- Joins a mower's blade to the sleeve on the engine's shaft and backs the middle of the blade.
- Datum: the blade's upper face, on the shaft's axis.
- The sleeve's lower end is a 36 mm spigot that ends flush with the datum. Above it the sleeve is 40 mm across, with a shoulder 3 mm up.
- The blade is a flat bar, 50 mm wide and 4 mm thick here. Two M10 bolts hold it, 38 mm either side of the axis. Their heads are below the blade and reach 10.4 mm under the datum.
- 3,000 rpm; 12 N·m steady and 14 N·m peak, plus blows from stones and stumps.
- Wet, abrasive grass. 800 a year.

The shoulder sets the web's thickness at 3 mm. Laser-cut S235 welds well to the sleeve.

The 36.4 mm hole for the spigot leaves little of a flat strip: 25.6 × 3 mm, or 58 mm⁴ against bending. Two lips folded down along the blade raise that to about 3,000 mm⁴, so a blow at the blade's tip meets a stiff middle.

The lips stand 56 mm apart inside. Less a 3 mm bend radius on each side, that leaves 50 mm of flat steel, just enough for the blade. They reach 12 mm down, past the bolt heads, and shield them from the side.

The web is 112 mm long, 18 mm beyond each bolt. The torque is a small load: 14 N·m over 76 mm is 184 N a bolt. The bolt holes are 10.4 mm.

The part in FreeCAD (millimetres):

```python
"""Blade channel."""

import FreeCAD as App
import Part
from FreeCAD import Vector

CUT_PLAY = 0.4
PLATE = 3
BLADE_W = 50
BLADE_BOLTS = 76
SLEEVE_SPIGOT = 36

LENGTH = BLADE_BOLTS + 2 * 18
BOTTOM = -12


def block(half_width, top, radius):
    """A block along x with its two long top edges rounded."""
    box = Part.makeBox(LENGTH, 2 * half_width, top - BOTTOM, Vector(-LENGTH / 2, -half_width, BOTTOM))
    edges = [
        e for e in box.Edges
        if abs(e.CenterOfMass.z - top) < 1e-6 and abs(abs(e.CenterOfMass.y) - half_width) < 1e-6
    ]
    return box.makeFillet(radius, edges)


def hole(x, radius):
    """A cutter through the web of the channel."""
    return Part.makeCylinder(radius, PLATE + 2, Vector(x, 0, -1))


# The inside radius of the bends is the thickness
y = BLADE_W / 2 + 1.5 * PLATE
channel = block(y + PLATE / 2, PLATE, 2 * PLATE).cut(block(y - PLATE / 2, 0, PLATE))
channel = channel.cut(hole(0, (SLEEVE_SPIGOT + CUT_PLAY) / 2))
for x in (-BLADE_BOLTS / 2, BLADE_BOLTS / 2):
    channel = channel.cut(hole(x, 5.2))

result = channel.removeSplitter()
Part.show(result)
```
